- Purpose: closes the top of a pool cleaner's dirt tray and seats its filter and hood.
- Datum: the tray's top edge, z = 0 upward, centre of the machine.
- Tray plan: 446 x 238 with R38 corners, plus a 160 x 296 bulge with R18 corners, blended into the long sides with R8. A tongue stands 1.8 high, from 1.35 to 2.5 inside the edge.
- Eight 3.5 mm screws come from below at (±197, ±93) and (±58, ±129); the tray's landings are at z -2.
- Latches swing in pockets 67 wide, open outward from y ±117.
- Filter: 398 x 176, R31, with a 2.5 thick flange.
- Hood rim over it: 408 x 184, R35, 3.3 thick, with a tab to y ±122 at each latch, 164 wide at its root and 94 at its tip, with R10 corners. Its top lies at z 12.
- The latches hold the hood down, without preload.
- Sinks in chlorinated water, dries in the sun; air must escape.
- Yearly need: 20,000.

The deck is a shallow frame with two stepped recesses, seen from above and left in the sun, so I mould it in ASA with 2.5 mm walls and part the tool at the seam.

The upper recess is 3.3 deep and leaves the hood's rim 0.5 all round, so the top comes out flush. The lower one takes the filter's flange, also with 0.5. Two openings, together 384 x 164, leave the filter a ledge 6 wide along the sides and 7 at the ends. A 14 mm tie between them joins the two latch sides and supports the filter's middle.

A rebate, open to the inside, takes the tray's tongue behind a lip 1.15 thick. Eight bosses reach down to z -2 for the screws, so the top has no screw heads. The outer edge is rounded R11.

The bulges would trap air under the deck. Slots in the pockets' side walls, 5.3 wide at the seam and 3.7 at the ceiling, let it out.

The model, in FreeCAD:

```python
"""Deck. The tray's top edge, z = 0 in the brief, is at z = 76 here."""

import FreeCAD as App
import Part
from FreeCAD import Vector
from math import radians, sin, tan

WALL = 2.5
SHUT_OFF = 5  # the lean of a step on which a mould's halves shut, in degrees
CORNER_R = WALL / 2
ENDS = SIDES = (-1, 1)
TRAY_L, TRAY_W, TRAY_R = 446, 238, 38
BULGE_L, BULGE_W, BULGE_R, BULGE_BLEND = 160, 296, 18, 8
DECK_Z = 88
DECK_R = 11
SEAM_Z, APRON_T = 76, 3.3  # where the deck meets the tray, and the hood's rim that lies in it
POCKET_L, POCKET_Y = 67, 117  # the latch's pocket
TOWERS = [(e * x, s * y) for x, y in ((197, 93), (58, 129)) for e in ENDS for s in SIDES]
TOWER_Z, TONGUE_H = 74, 1.8
MOUTH_L, MOUTH_W, MOUTH_R, TIE_W = 384, 164, 25, 14
DECK_VENT_Y, DECK_VENT_W = 133.5, 5.5
FILTER_L = 398
FILTER_W = 176
FILTER_R = 31
SEAT_Z = DECK_Z - APRON_T
FILTER_Z = SEAT_Z - WALL
HOOD_L, HOOD_W, HOOD_R = 408, 184, 35
TAB_ROOT, TAB_TIP, TAB_Y = 82, 47, 122
BOSS_D = 7.2
PILOT = 2.7


def outline(z, *points):
    """A closed outline at a height; a point's third number rounds that corner."""
    corners = []
    for i, (x, y, radius) in enumerate(points):
        p = Vector(x, y, z)
        if not radius:
            corners.append((p, p, p))
            continue
        before, after = points[i - 1], points[(i + 1) % len(points)]
        a = (Vector(before[0], before[1], z) - p).normalize()
        b = (Vector(after[0], after[1], z) - p).normalize()
        half = a.getAngle(b) / 2
        reach = radius / tan(half)
        middle = p + (a + b).normalize() * (radius / sin(half) - radius)
        corners.append((p + a * reach, middle, p + b * reach))
    edges = []
    for i, (start, middle, end) in enumerate(corners):
        if points[i][2]:
            edges.append(Part.Arc(start, middle, end).toShape())
        edges.append(Part.LineSegment(end, corners[(i + 1) % len(corners)][0]).toShape())
    return Part.Wire(edges)


def rectangle(length, width, z, radius=0.0):
    """A rectangle about the Z axis, with rounded corners if it has a radius."""
    x, y = length / 2, width / 2
    return outline(z, (x, y, radius), (-x, y, radius), (-x, -y, radius), (x, -y, radius))


def block(length, width, base, top, draft=1.0, radius=0.0):
    """A block that has its size at base and narrows toward top."""
    lean = abs(top - base) * tan(radians(draft))
    wires = [
        rectangle(length - 2 * less, width - 2 * less, z, radius - less if radius else 0)
        for z, less in ((base, 0), (top, lean))
    ]
    return Part.makeLoft(wires, True, True)


def post(d, tip, root, draft=0.6):
    """A round post or hole that has its diameter at tip and widens toward root."""
    height = abs(root - tip)
    return Part.makeCone(d / 2, d / 2 + height * tan(radians(draft)), height, Vector(0, 0, tip), Vector(0, 0, root - tip))


def pilot(d, mouth, floor):
    """A cored hole for a thread-forming screw, d across at half its depth."""
    return post(d - abs(floor - mouth) * tan(radians(0.6)), floor, mouth, 0.6)


def body_plan(inset, z, pockets=False):
    x, y = TRAY_L / 2 - inset, TRAY_W / 2 - inset
    bulge_x, bulge_y = BULGE_L / 2 - inset, BULGE_W / 2 - inset
    half = [
        (x, y, TRAY_R - inset),
        (bulge_x, y, BULGE_BLEND + inset),
        (bulge_x, bulge_y, BULGE_R - inset),
        (-bulge_x, bulge_y, BULGE_R - inset),
        (-bulge_x, y, BULGE_BLEND + inset),
        (-x, y, TRAY_R - inset),
    ]
    plan = Part.Face(outline(z, *half, *[(-u, -v, r) for u, v, r in half]))
    if pockets:
        pocket = Part.Face(rectangle(POCKET_L + 2 * inset, 50 + 2 * inset, z, CORNER_R + inset))
        for s in SIDES:
            plan = plan.cut(pocket.translated(Vector(0, s * (POCKET_Y + 25), 0)))
    return plan


def apron_plan(grow, z):
    x, y = HOOD_L / 2 + grow, HOOD_W / 2 + grow
    root, tip = TAB_ROOT + grow * 0.4, TAB_TIP + grow * 0.4
    half = [
        (x, y, HOOD_R + grow),
        (root, y, 10),
        (tip, TAB_Y + grow, 10),
        (-tip, TAB_Y + grow, 10),
        (-root, y, 10),
        (-x, y, HOOD_R + grow),
    ]
    return Part.Face(outline(z, *half, *[(-u, -v, r) for u, v, r in half]))


def deck_body(inset):
    body = body_plan(inset, SEAM_Z).extrude(Vector(0, 0, DECK_Z - SEAM_Z - inset))
    top = [e for e in body.Edges if e.CenterOfMass.z > DECK_Z - inset - 0.01]
    body = body.makeFillet(DECK_R - inset, top)
    pocket = block(POCKET_L + 2 * inset, 50 + 2 * inset, SEAM_Z, DECK_Z + 1, -1, CORNER_R + inset)
    for s in SIDES:
        body = body.cut(pocket.translated(Vector(0, s * (POCKET_Y + 25), 0)))
    body = body.cut(apron_plan(0.5 + inset, SEAT_Z - inset).extrude(Vector(0, 0, 10)))
    body = body.cut(block(FILTER_L + 1 + 2 * inset, FILTER_W + 1 + 2 * inset, FILTER_Z - inset, DECK_Z, -2, FILTER_R + inset))
    return body.removeSplitter()


def deck_vents():
    """Slots in the side walls of the latches' pockets, up to the deck's ceiling: the air leaves by them as it sinks, and the last water as it is tipped."""
    vent = block(2 * WALL + 1, DECK_VENT_W, SEAM_Z - 1, DECK_Z - WALL, SHUT_OFF)
    return [vent.translated(Vector(e * (POCKET_L + WALL) / 2, s * DECK_VENT_Y, 0)) for e in ENDS for s in SIDES]


def make_deck():
    deck = deck_body(0).cut(deck_body(WALL))
    groove = body_plan(1.15, SEAM_Z, True).cut(body_plan(4, SEAM_Z, True))
    deck = deck.cut(groove.extrude(Vector(0, 0, TONGUE_H + 0.2)))
    mouth = block((MOUTH_L - TIE_W) / 2, MOUTH_W, SEAM_Z, DECK_Z, 0, MOUTH_R)
    for e in ENDS:  # two openings without a lip, and a tie from latch to latch
        deck = deck.cut(mouth.translated(Vector(e * (MOUTH_L + TIE_W) / 4, 0, 0)))
    for vent in deck_vents():
        deck = deck.cut(vent)
    deck = deck.removeSplitter()
    boss = post(BOSS_D, TOWER_Z, DECK_Z - WALL + 1)
    hole = pilot(PILOT, TOWER_Z, DECK_Z - WALL + 0.3)
    for x, y in TOWERS:
        deck = deck.fuse(boss.translated(Vector(x, y, 0)))
        deck = deck.cut(hole.translated(Vector(x, y, 0)))
    return deck.removeSplitter()


result = make_deck()
Part.show(result)
```
